A small desk cube speaks through its back. This part closes that back, holds the speaker and keeps a microphone sealed. Positions run from the cube's axis, with right and left as seen from the front; distances inward run from the rear seam.
- Case: 43 mm square outside, 39 inside, with a rebate 41.1 mm square and 1.15 deep.
- Screw bosses on a 34 mm square end 1.15 in. The screws are 2 mm with flush 4 mm heads.
- Speaker: 30 x 20 x 6 mm, centred, diaphragm 24 x 14, on a gasket 0.7 mm thick when fitted. Two shoulders in the case carry its back, 6.7 in; a lithium pouch cell lies 2 mm beyond.
- A 0.8 mm microphone board lies on the right wall, which leans in by 0.6°. It must be pressed outward at its port, 11.2 in. The only bare strip for this is 6.8 to 10 mm above the axis.
- Load: 50 N on the middle of the back.
- Room outside the seam: 1.8 mm.
- 30,000 a year, no slides in the mould.

Pressing the microphone board sideways while the cover moves straight in calls for a wedge. A finger 1.2 mm thick stands 8.4 mm above the axis, in the middle of the bare strip. It is straight for 11.2 mm, up to the port, and then slopes away by 1.4 mm over its last 2.8 mm, so that it slides onto the board. Its 0.6° of draft matches the wall and it presses square.

The plate is ABS, 1.8 mm thick, moulded. Four short fins with sloped tips centre it before the 0.9 mm lip reaches the rebate. Round pads 1.15 mm high meet the bosses, so the screws pull pad against boss and don't bend the plate.

Corner ribs 3.5 mm high locate the speaker with 0.15 mm of play. Fifteen 1.6 mm holes give it 30 mm² of opening. Under 50 N the plate bends onto the gasket and the speaker, which needs support behind it: the case's two shoulders carry it, clear of the cell.

The part in build123d (millimetres):

```python
"""Rear cover. Z = 0 is its inner face, on the rear seam; Z runs inward, Y up, and X to the right as seen from the cube's front."""

import math
from build123d import *

SIDE = 43.0
DEPTH = 34.0
CORNER_R = 4.0
EDGE_R = 0.5
BEZEL_DEPTH = 4.5
COVER_THICK = 1.8
WALL = 2.0
DRAFT = 0.6  # degrees, on the ribs, fins and finger
FACE_DRAFT = 1.0  # degrees, on the plate's rim
LIP_THICK, LIP_HIGH, LIP_PLAY, LEAD_IN = 0.9, 1.0, 0.15, 0.3
RIB = 1.2
MID = SIDE / 2
INNER = MID - WALL
INNER_R = CORNER_R - WALL
REAR_SEAM = DEPTH - COVER_THICK
REBATE_DEEP = LIP_HIGH + LIP_PLAY
SCREW_PITCH = 34.0
HEAD_D, HEAD_RIM, HEAD_SUNK = 4.0, 0.3, 0.1
SEAT_D = 4.4
CLEAR_D = 2.2
BOSS_R = 2.2
SCREW_OFF = SCREW_PITCH / 2
BOSS_IN = SCREW_OFF - BOSS_R
BOARD_THICK = 1.2
BOARD_FRONT = BEZEL_DEPTH + LIP_HIGH
BOARD_BACK = BOARD_FRONT + BOARD_THICK
PINHOLE_DEPTH = 21.0
SPEAKER_W = 30.0
SPEAKER_H = 20.0
SPEAKER_R = 2.0
SPEAKER_PLAY = 0.15
SPEAKER_RIB_HIGH = 3.5
SPEAKER_RIB_GAP = (17.0, 12.0)
GRILLE_D, GRILLE_PITCH, GRILLE_COLUMNS, GRILLE_ROWS = 1.6, 4.5, 5, 3  # 30 mm2, 10% of the diaphragm
FIN_IN, FIN_STRAIGHT, FIN_HIGH, FIN_RAMP = 17.5, 1.7, 3.5, 1.1
MIC_BOARD_THICK = 0.8
FINGER_UP, FINGER_IN, FINGER_RAMP, FINGER_RAMP_LONG = 8.4, 15.3, 1.4, 2.8  # over 1 mm from the microphone and from its wires
ON_FLOOR = (Align.CENTER, Align.CENTER, Align.MIN)
HANGING = (Align.CENTER, Align.CENTER, Align.MAX)


def drafted(section, amount, angle=DRAFT):
    """A level sketch extruded along Z, its walls leaning in by the angle as they leave it."""
    prisms = []
    for face in section.sketch.faces():
        base = Plane(face.center(), z_dir=(0, 0, math.copysign(1, amount)))
        with BuildPart() as prism:
            extrude(face, abs(amount), dir=base.z_dir)
            draft(prism.faces().filter_by(Axis.Z, reverse=True), base, angle)
        prisms.append(prism.part)
    return prisms


def outline(grow=0.0):
    """The inside of the case's wall, grown outward."""
    with BuildSketch(mode=Mode.PRIVATE) as section:
        RectangleRounded(2 * (INNER + grow), 2 * (INNER + grow), INNER_R + grow)
    return section.sketch


def corner_blocks(play=0.0):
    """The four screw bosses, each filling its corner."""
    size = 2 * WALL + 2 * BOSS_R
    with BuildSketch(mode=Mode.PRIVATE) as blocks:
        with GridLocations(2 * BOSS_IN + size, 2 * BOSS_IN + size, 2, 2):
            RectangleRounded(size + 2 * play, size + 2 * play, BOSS_R + play)
    return blocks.sketch


def screw_seats(bore):
    """What the four screws' heads and shanks take out of a wall whose outer face is Z = 0."""
    rim = HEAD_SUNK + HEAD_RIM - (SEAT_D - HEAD_D) / 2
    with BuildPart(mode=Mode.PRIVATE) as seats:
        with GridLocations(SCREW_PITCH, SCREW_PITCH, 2, 2):
            Cylinder(SEAT_D / 2, rim, align=HANGING)
            Cylinder(bore / 2, BOARD_BACK, align=HANGING)
            with Locations((0, 0, -rim)):
                Cone(bore / 2, SEAT_D / 2, (SEAT_D - bore) / 2, align=HANGING)
    return seats.part


def ramped_rib(inside, outside, straight, high, ramp):
    """A rib on the rear cover, along X; above its straight part the outer edge slopes in by ramp."""
    with BuildPart(mode=Mode.PRIVATE) as rib:
        with BuildSketch(mode=Mode.PRIVATE) as section:
            with Locations((inside, 0)):
                Rectangle(outside - inside, RIB, align=(Align.MIN, Align.CENTER))
        add(drafted(section, high))
        chamfer(rib.edges().group_by(Axis.Z)[-1].sort_by(Axis.X)[-1], ramp, high - straight, reference=rib.faces().sort_by(Axis.Z)[-1])
    return rib.part


seat_w, seat_h = SPEAKER_W + 2 * SPEAKER_PLAY, SPEAKER_H + 2 * SPEAKER_PLAY
finger = REAR_SEAM - PINHOLE_DEPTH
with BuildPart() as cover:
    with BuildSketch(mode=Mode.PRIVATE) as section:
        add(outline(WALL))
    add(drafted(section, -COVER_THICK, FACE_DRAFT))
    fillet(cover.edges().group_by(Axis.Z)[0], EDGE_R)
    # Lip, and in its corners four pads that are screwed to the shell's bosses
    with BuildSketch():
        add(outline(LIP_THICK))
    extrude(amount=LIP_HIGH)
    chamfer(cover.edges().group_by(Axis.Z)[-1], LEAD_IN)
    with BuildSketch():
        add(outline())
        add(corner_blocks(), mode=Mode.SUBTRACT)
        with PolarLocations(INNER, 4):  # ties to the fins
            Rectangle(RIB, WALL, mode=Mode.SUBTRACT)
    extrude(amount=LIP_HIGH, mode=Mode.SUBTRACT)
    with GridLocations(SCREW_PITCH, SCREW_PITCH, 2, 2):
        Cylinder(SEAT_D / 2 - LIP_PLAY, REBATE_DEEP, align=ON_FLOOR)
    with Locations(Location((0, 0, -COVER_THICK), (180, 0, 0))):
        add(screw_seats(CLEAR_D), mode=Mode.SUBTRACT)
    # Corner ribs round the speaker, and its grille
    with BuildSketch(mode=Mode.PRIVATE) as section:
        RectangleRounded(seat_w + 2 * RIB, seat_h + 2 * RIB, SPEAKER_R + RIB)
        RectangleRounded(seat_w, seat_h, SPEAKER_R, mode=Mode.SUBTRACT)
        Rectangle(SPEAKER_RIB_GAP[0], SIDE, mode=Mode.SUBTRACT)
        Rectangle(SIDE, SPEAKER_RIB_GAP[1], mode=Mode.SUBTRACT)
    add(drafted(section, SPEAKER_RIB_HIGH))
    with GridLocations(GRILLE_PITCH, GRILLE_PITCH, GRILLE_COLUMNS, GRILLE_ROWS):
        Hole(GRILLE_D / 2, COVER_THICK)
    # Four fins lead the cover in from 1.2 mm aside
    fin = ramped_rib(FIN_IN, INNER - LIP_PLAY, FIN_STRAIGHT, FIN_HIGH, FIN_RAMP)
    with PolarLocations(0, 4):
        add(fin)
    # A finger slides on the microphone board's inner face and presses it square onto its seal
    blade = ramped_rib(FINGER_IN, INNER - MIC_BOARD_THICK, finger, finger + FINGER_RAMP_LONG, FINGER_RAMP)
    with Locations((0, FINGER_UP)):
        add(blade)

result = cover.part
```
